- Connects any tool to the last axis of a 210 kg robot.
- Datum: tool face, z = 0, body behind it.
- Tool side: ISO 9409-1-160-6-M10, so 200 h8 outside, 100 H7 centring bore, six M10 on a 160 mm circle, 10 H7 pin hole on the same circle.
- Reducer side: output 130 mm across, its face at z = −27 mm, with ten M10 threads on a 76 mm circle.
- The reducer's fixed case ends at z = −32 mm.
- Zeroing: a gauge pin enters a 4 mm hole in the rim radially, at z = −26.5 mm.
- Load: 210 kg, centre of gravity 200 mm ahead and 150 mm aside; 1,700 N m twist at peak.
- Tools are changed often. 1,500 a year.

Only 27 mm lies between the reducer's output and the tool face, and the screws to the reducer must fit inside the centring bore.

The flange is a turned disc. Behind the 100 mm bore, 8 mm deep, a 95 mm recess takes the ten M10 heads, which leaves a 9 mm web. At an assumed 45 kN each, the screws hold 10 × 45 × 0.12 × 0.038 = 2.05 kN m by friction, above the 1.7 kN m peak. Each head then presses on 106 mm² with 424 MPa. A common aluminium such as 6061 would yield there, so the flange is 42CrMo4, which also keeps the tool threads sound through many changes.

At the back a recess 4 mm deep centres the flange on the 130 mm output. The rim ends 1 mm short of the fixed case and gives the gauge pin's hole enough metal. Two 3 mm grooves run round the rim. The holes in the face are countersunk, so no burr lifts a tool.

The model, in CadQuery:

```python
"""Tool flange."""

import cadquery as cq

HAND_LENGTH = 230
LEAD = 0.8  # lead-in of seats
BREAK = 0.3
PITCH = 1.5  # M10
CLEAR = 11  # M10

A6_CARRIER = 130
A6_OUT = 43
A6_CIRCLE = 76
A6_FACE = 160
GAUGE_BUSH = 4
A6_NOTCH_X = A6_FACE + A6_OUT + 0.5
FLANGE_BACK = A6_FACE + A6_OUT - HAND_LENGTH
FLANGE_GROOVES, FLANGE_GROOVE = (-12, -22), (3, 3)  # lower edges; width and depth

width, depth = FLANGE_GROOVE
start = FLANGE_BACK - 4
carrier = A6_CARRIER / 2

# (r, z) line of the rim, from the back to the tool face
rim = [(100 - LEAD, start), (100, start + LEAD)]
for z in sorted(FLANGE_GROOVES):
    rim += [
        (100, z - BREAK),
        (100 - BREAK, z),
        (100 - depth, z),
        (100 - depth, z + width),
        (100 - BREAK, z + width),
        (100, z + width + BREAK),
    ]
rim += [(100, -LEAD), (100 - LEAD, 0)]

# (r, z) line of the stepped bore, from the tool face to the back
bore = [
    (50 + LEAD, 0),
    (50, -LEAD),
    (50, -8),
    (47.5 + LEAD, -8),
    (47.5, -8 - LEAD),
    (47.5, -18),
    (20 + LEAD, -18),
    (20, -18 - LEAD),
    (20, FLANGE_BACK + LEAD),
    (20 + LEAD, FLANGE_BACK),
    (carrier, FLANGE_BACK),
    (carrier, start + LEAD),
    (carrier + LEAD, start),
]

flange = cq.Workplane("XZ").polyline(rim + bore).close().revolve(360, (0, 0), (0, 1))

# carrier screws
flange = (
    flange.copyWorkplane(cq.Workplane("XY", origin=(0, 0, -18)))
    .polarArray(A6_CIRCLE / 2, 18, 360, 10)
    .hole(CLEAR, -18 - FLANGE_BACK)
)

# tool screws; the holes in the face are countersunk
face = cq.Workplane("XY")
flange = (
    flange.copyWorkplane(face)
    .polarArray(80, 30, 360, 6)
    .cskHole(10, 10 + 2 * BREAK, 90, depth=18)
    .copyWorkplane(face)
    .polarArray(80, 30, 360, 6)
    .hole(10 - PITCH, 18 + 3 * PITCH)
)

# tool pin
flange = (
    flange.copyWorkplane(face)
    .pushPoints([(80, 0)])
    .cskHole(10, 10 + 2 * BREAK, 90, depth=12)
)

# notch
notch = (
    cq.Workplane("YZ", origin=(-100, 0, A6_NOTCH_X - HAND_LENGTH))
    .circle(GAUGE_BUSH / 2)
    .extrude(5)
)

result = flange.cut(notch)
```
